The housing of our 12 kV gas circuit-breaker pole is cast in filled epoxy, and M8 bolts must hold in it. Please design the piece that gives them a thread. One design serves nine places in each pole: four at the base plug, four at the shaft flange and one at the steady point.

- Bolts enter 11.6 to 14.6 mm below the resin's face.
- The worst pull is at the base. When the burst disc reaches its upper limit, 13.2 bar on a 130 mm plug gives 17.5 kN, or 4.4 kN a bolt.
- Hot resin is cast round the piece and shrinks on it. None may enter the thread.
- Behind the flange the wall is 27 mm thick, with SF6 at 2.8 bar on its far side.
- At the base, the bolt's axis lies 9 mm from the mouth of the plug's bore.

We need 27,000 a year.

The resin has to carry 4.4 kN without cracking or leaking, so the insert spreads the bolt's pull over a larger surface. It is turned from brass C360, 12 mm across and 22 mm long. Mean shear in the resin is 4,400 / (π × 12 × 19) = 6.1 MPa.

Two grooves, 3 mm wide and 0.5 mm deep, fill with resin and lock the insert against pulling out. At their floors the brass still has 45 mm² round the thread, which sees at most 98 MPa.

The grooves don't stop the insert from turning. Round all over, it would have only the resin's grip to hold it against the bolt's tightening torque, which can reach 25 N m on an M8. So the 6 mm length between the grooves has a straight knurl of 1 mm pitch, 12 mm across its crests. It is 0.4 mm deep, which leaves the crests blunt; at 0.5 mm its 90° valleys would meet in sharp crests, which could crack the resin. Even if all the torque reaches the insert, the resin in the 38 valleys, each 0.78 mm wide at its mouth, sees about 25,000 / (6 × 38 × 0.78 × 6) = 23 MPa in shear, which filled epoxy bears.

The M8 thread is 16.5 mm deep, enough for the longest bolt. Its hole is blind, so resin stays out and gas has no path through. In the 27 mm wall, 5 mm of resin remains behind the insert, and 3 mm remains beside the plug's bore.

The buried end has a 3 mm radius, because a sharp corner would start a crack in the shrinking resin.

CAD program (CadQuery, mm):

```python
"""Insert."""

import cadquery as cq

INSERT_D = 12
INSERT_L = 22
INSERT_THREAD = 16.5
INSERT_DRILL = 18.5
INSERT_GROOVES, INSERT_GROOVE_W, INSERT_GROOVE_CUT, INSERT_ROUND = (8, 17), 3, 1, 3
KNURL_TEETH, KNURL_DEPTH = 38, 0.4  # 1 mm pitch; the crests stay blunt
TAP_DRILL = {6: 5, 8: 6.8, 12: 10.2, 14: 13}


def ring(bore, outside, height, z=0):
    return (
        cq.Workplane("XY", origin=(0, 0, z))
        .circle(outside / 2)
        .circle(bore / 2)
        .extrude(height)
    )


def knurl_valleys(d):
    """90-degree valleys that run out into the groove at each end."""
    return (
        cq.Workplane("XY", origin=(0, 0, INSERT_GROOVE_W / 2 - INSERT_GROOVES[1]))
        .polarArray(d / 2, 0, 360, KNURL_TEETH)
        .polygon(4, 2 * KNURL_DEPTH)
        .extrude(INSERT_GROOVES[1] - INSERT_GROOVES[0])
    )


def insert_blank(d):
    blank = (
        cq.Workplane("XY")
        .circle(d / 2)
        .extrude(-INSERT_L)
        .faces("<Z")
        .edges()
        .fillet(INSERT_ROUND)
    )
    for depth in INSERT_GROOVES:
        blank = blank.cut(ring(d - INSERT_GROOVE_CUT, d, INSERT_GROOVE_W, -depth))
    return blank.cut(knurl_valleys(d))


d = INSERT_D
thread = 8

result = (
    insert_blank(d)
    .faces(">Z")
    .workplane(origin=(0, 0, 0))
    .cboreHole(TAP_DRILL[thread], thread, INSERT_THREAD, depth=INSERT_DRILL)
)
```
